A motor drive board sits inside a sealed robot joint with no fan. Its power stage has to give its heat to the aluminium end shield below.

- The board's underside stands 8 mm above the shield, on stand-offs.
- The hot copper area measures 36 × 15 mm. It is centred over two M3 threads in the shield, 28 mm apart along its length.
- An insulating soft pad, 3 W/m K and sold in steps of 0.5 mm, must lie against the board, squeezed by about a fifth.
- Heat: 10 W. The board may be at most 20 K warmer than the shield.
- An encoder ring turns 9.5 mm from the line through the threads.
- 900 a year.

Filling the whole 8 mm with pad would give 0.008 / (3 × 0.00054) = 4.9 K/W, or 49 K at 10 W. So metal has to fill most of the gap.

A 6 mm aluminium block leaves 2 mm, which squeezes a 2.5 mm pad by a fifth. The pad then takes about 1.2 K/W and the block under 0.1, some 13 K in all.

The block covers the hot area exactly, 36 × 15 mm, and stays 2 mm clear of the encoder ring. Its two holes, 28 mm apart, are countersunk so that the screw heads lie flush and the pad rests flat.

Drawn flat bar already has the width, thickness and surface needed. The block is only sawn to length and drilled in a jig.

CAD program (FreeCAD, mm):

```python
"""Arm heat block. Leads the power stage's heat into the end shield."""

import FreeCAD as App
import Part
from FreeCAD import Vector

CLEAR = {2: 2.4, 2.5: 2.9, 3: 3.4, 4: 4.5, 5: 5.5, 6: 6.6, 8: 9, 12: 13.5, 16: 17.5}
SUNK_HEAD = 2.24
HEAT_BLOCK = 6

heat_block = (-30.5, 36, 15, 28)  # y of its middle, length, width, and the span of its screws

length, width, span = heat_block[1:]
block = Part.makeBox(length, width, HEAT_BLOCK, Vector(-length / 2, -width / 2, 0))

d = CLEAR[3]
sink = SUNK_HEAD * 3  # diameter of a countersink
sink_depth = (sink - d) / 2

for side in (-1, 1):
    x = side * span / 2
    block = block.cut(Part.makeCylinder(d / 2, HEAT_BLOCK, Vector(x, 0, 0)))
    block = block.cut(Part.makeCone(d / 2, sink / 2 + 1, sink_depth + 1, Vector(x, 0, HEAT_BLOCK - sink_depth)))

result = block
Part.show(result)
```
